Design the turning head of a tailstock centre that holds tubes by bores of 50 to 110 mm, at up to 2,000 rpm, in coolant, against sawn edges. Measured back from its nose face, it houses a standing cap 34 mm across (from 14.5 mm), a taper bearing's outer ring of 47 mm (24 to 36), a thrust bearing of 62 mm with a 48.5 mm ball track, which bears forward at 36, and a ball bearing of 68 mm (66.5 to 81.5). A cover 82 mm across, threaded M76 × 1 inside from 72.5 to 79.5, clamps that last ring. An M10 × 1 plug closes the nose on a 10 × 14 × 1 copper ring seated at 2 mm; its neck is 26 mm wide. The work puts 3 kN radial anywhere on the head, and thrust reaches 7.7 kN. The outside may be 140 mm across. Yearly need: 3,000. Thick carburised sections stay soft in our quench.

The head needs a hard outside and accurate seats. 100Cr6 takes about 60 HRC by induction, with no carburising. Forging saves about 3 kg of chips a piece over 130 mm bar.

The cone runs from 43 to 125 mm at 80 degrees, so it is 48.9 mm long. At 60 degrees it would take 71 mm and leave 1 mm of band before the cover; here 23 mm is left to grip.

The bores narrow towards the nose, 68, 63, 47 and 36 mm, so one chucking from the back cuts them all in line. Between them and the cone at least 10 mm of steel remains. Both outer rings turn under a standing load and would creep, so their seats are 46.975 and 67.985 mm for a press fit, with reliefs for the grinding wheel. The step at 36 mm starts at 48 mm across, inside the ball track, and backs the thrust washer.

The M76 hub carries the rear seat on under the cover. Its wall is 3.2 mm at the thread relief.

The part in build123d (millimetres):

```python
"""Cone head. The nose lies on z = 0."""

import math
from build123d import *

FRONT_OD = 47
REAR_OD = 68
REAR_W = 15
THRUST_OD = 62
COVER_THREAD = 76
NOSE_THREAD = 10
UNDERCUT, THREAD_UNDERCUT = (2, 0.2, 0.75), (2.5, 0.8, 1)  # width, depth, ramp: DIN 509 E, DIN 76 B
UNDERCUT_R = 0.6
EDGE = 0.5  # chamfer on edges that a hand or a bearing meets
HEAD_D, HEAD_L, NOSE_D, CONE_ANGLE = 125, 72, 43, 80
CONE_L = (HEAD_D - NOSE_D) / 2 / math.tan(math.radians(CONE_ANGLE / 2))
RECESS_D, RECESS_DEPTH = 30, 1.5  # round the nose screw
SPOT_D, SPOT_DEPTH = 15, 2  # centres and seats the sealing ring
GREASE_D = 36  # room round the standing cap
FRONT_SEAT_D = FRONT_OD - 0.025
REAR_SEAT_D = REAR_OD - 0.015
THRUST_ROOM_D = THRUST_OD + 1
HUB_CHAMFER = 0.8  # the threaded hub carries the rear seat on under the cover
CORNER_R = 0.5  # against quench cracks
GREASE_AT = 12.5
FRONT_SEAT_AT = 20
THRUST_AT = 36
REAR_AT = 66.5
SEATS = (FRONT_SEAT_D, FRONT_SEAT_AT), (REAR_SEAT_D, REAR_AT)
COVER_GAP = 0.5  # to the head's back and to the hub's end, so that it bears on the ring alone
COVER_FLOOR = REAR_AT + REAR_W - HEAD_L
HUB_END_AT = HEAD_L + COVER_FLOOR - COVER_GAP
ON_BASE = (Align.CENTER, Align.CENTER, Align.MIN)


def boss(d, z0, z1, mode=Mode.ADD):
    with Locations((0, 0, z0)):
        Cylinder(d / 2, z1 - z0, align=ON_BASE, mode=mode)


def bore(d, z0, z1):
    boss(d, z0, z1, Mode.SUBTRACT)


def half_section(*corners):
    """A sketch to revolve about Z, from (diameter, z) corners."""
    with BuildSketch(Plane.XZ) as half:
        with BuildLine():
            Polyline([(d / 2, z) for d, z in corners], close=True)
        make_face()
    return half.sketch


def rims(piece, *places):
    """The circular edges at these (diameter, z)."""
    circles = piece.edges().filter_by(GeomType.CIRCLE)
    return [e for e in circles if any(math.dist((2 * e.radius, e.arc_center.Z), p) < 1e-3 for p in places)]


def undercut(d, z, inside=False, behind=False, form=UNDERCUT):
    """Corners of the relief on a journal of d ahead of its shoulder at z, on one behind it, or in a seat."""
    width, depth, ramp = form
    way = 1 if inside or behind else -1
    root = d + 2 * (depth if inside else -depth)
    return [(d, z + way * width), (root, z + way * (width - ramp)), (root, z)]


hub_foot = undercut(COVER_THREAD, HEAD_L, behind=True, form=THREAD_UNDERCUT)
with BuildPart() as head:
    revolve(half_section((0, 0), (NOSE_D, 0), (HEAD_D, CONE_L), (HEAD_D, HEAD_L), *reversed(hub_foot),
                         (COVER_THREAD, HUB_END_AT), (0, HUB_END_AT)), Axis.Z)
    fillet(rims(head, hub_foot[-1]), UNDERCUT_R)
    chamfer(rims(head, (COVER_THREAD, HUB_END_AT)), HUB_CHAMFER)
    bore(RECESS_D, 0, RECESS_DEPTH)
    bore(SPOT_D, 0, SPOT_DEPTH)
    bore(NOSE_THREAD, 0, HUB_END_AT)
    bore(GREASE_D, GREASE_AT, HUB_END_AT)
    bore(THRUST_ROOM_D, THRUST_AT, HUB_END_AT)
    for d, floor in SEATS:
        bore(d, floor, HUB_END_AT)
        relief = undercut(d, floor, inside=True)
        revolve(half_section(*relief, (d, floor)), Axis.Z, mode=Mode.SUBTRACT)
        fillet(rims(head, relief[-1]), UNDERCUT_R)
    fillet(rims(head, (RECESS_D, RECESS_DEPTH), (GREASE_D, GREASE_AT), (THRUST_ROOM_D, THRUST_AT)), CORNER_R)
    chamfer(rims(head, (HEAD_D, HEAD_L), (REAR_SEAT_D, HUB_END_AT), (FRONT_SEAT_D, THRUST_AT), (RECESS_D, 0)), EDGE)

result = head.part
```
